- Passes the push of a ball nut to two coil springs, one on each side of the screw, in a cable drive.
- Datum: the screw's axis.
- Nut: body 14 mm across and 12 long, entering from below, with a 4 mm flange under this part. Two M3 × 10 screws hold it, 9.1 mm to either side and 5.25 mm off the middle line, diagonally opposite.
- Springs stand on flanged plain bushes, 8 mm outside, pressed in 19.5 mm to either side. The bushes slide on 6 mm rods.
- A sensor's M2.5 plunger screws in 7.5 mm to one side and 6.8 mm off the middle line, towards the cover.
- Load: 650 N at peak, 830 N with the springs at their stop, shared equally.
- Room: 29 mm to either side, 10.4 mm towards the base plate, 11.5 mm towards the cover.
- Clean, dry housing; 200 a year.

This is a short beam, pushed in the middle and loaded at both ends. A 54 × 20 × 9 mm bar of 6061 fits the room with 0.4 mm to spare on the tight side.

The weakest section runs through the nut's bore, where 20 - 14 = 6 mm of breadth remains. At 830 N each spring gives 415 N × 19.5 mm = 8,090 N mm. Divided by 6 × 9² / 6 = 81 mm³, that is 100 MPa, well under the alloy's yield of about 275 MPa. This ignores the support from the nut's flange, so it is on the safe side.

The nut pushes through its flange, and the two screws only pull it back. They find 6 mm of thread, two diameters. All bores are milled in one set-up, because the bushes must run parallel to the screw or they would bind on their rods. The ends are rounded to 7 mm.

The model, in OpenSCAD:

```openscad
// Nut carrier. The screw's axis is y, pointing up; z points to the cover. The origin lies at half the thickness.

$fn = 96;

NUT_D = 14;
NUT_HOLE = [9.1, 5.25];
ROD_X = 19.5;
CARRIER_T = 9;
CARRIER_W = 54;
CARRIER_H = 20;
CARRIER_R = 7;
BUSH_D = 8;
SENSOR_AT = [7.5, 6.8];
PLUNGER_D = 2.5;
SCREW_D = 3;
CHAMFER = 0.3;
eps = 0.01;

UPRIGHT = [-90, 0, 0];  // turns a round piece's axis along y
NUT_SCREWS = [[NUT_HOLE[0], -NUT_HOLE[1]], [-NUT_HOLE[0], NUT_HOLE[1]]];

// Through hole, down from z = 0.
module bore(d, deep) {
    translate([0, 0, -deep - eps])
        cylinder(d = d, h = deep + 2 * eps);
}

// Through hole with a chamfer c at both ends.
module chamfered_bore(d, deep, c) {
    r = d / 2;
    rotate_extrude()
        polygon([
            [0, -deep - eps],
            [r + c + eps, -deep - eps],
            [r, -deep + c],
            [r, -c],
            [r + c + eps, eps],
            [0, eps]
        ]);
}

// Places [x, z] on the carrier's upper face.
module up_the_screw(places) {
    for (p = places)
        translate([p[0], CARRIER_T / 2, p[1]])
            rotate(UPRIGHT)
                children();
}

module carrier() {
    difference() {
        rotate([90, 0, 0])
            linear_extrude(height = CARRIER_T, center = true)
                offset(r = CARRIER_R)
                    square([CARRIER_W - 2 * CARRIER_R, CARRIER_H - 2 * CARRIER_R], center = true);

        up_the_screw([[0, 0]])
            chamfered_bore(NUT_D, CARRIER_T, CHAMFER);
        up_the_screw([[-ROD_X, 0], [ROD_X, 0]])
            chamfered_bore(BUSH_D, CARRIER_T, CHAMFER);
        up_the_screw(NUT_SCREWS)
            bore(SCREW_D, CARRIER_T);
        up_the_screw([SENSOR_AT])
            bore(PLUNGER_D, CARRIER_T);
    }
}

carrier();
```
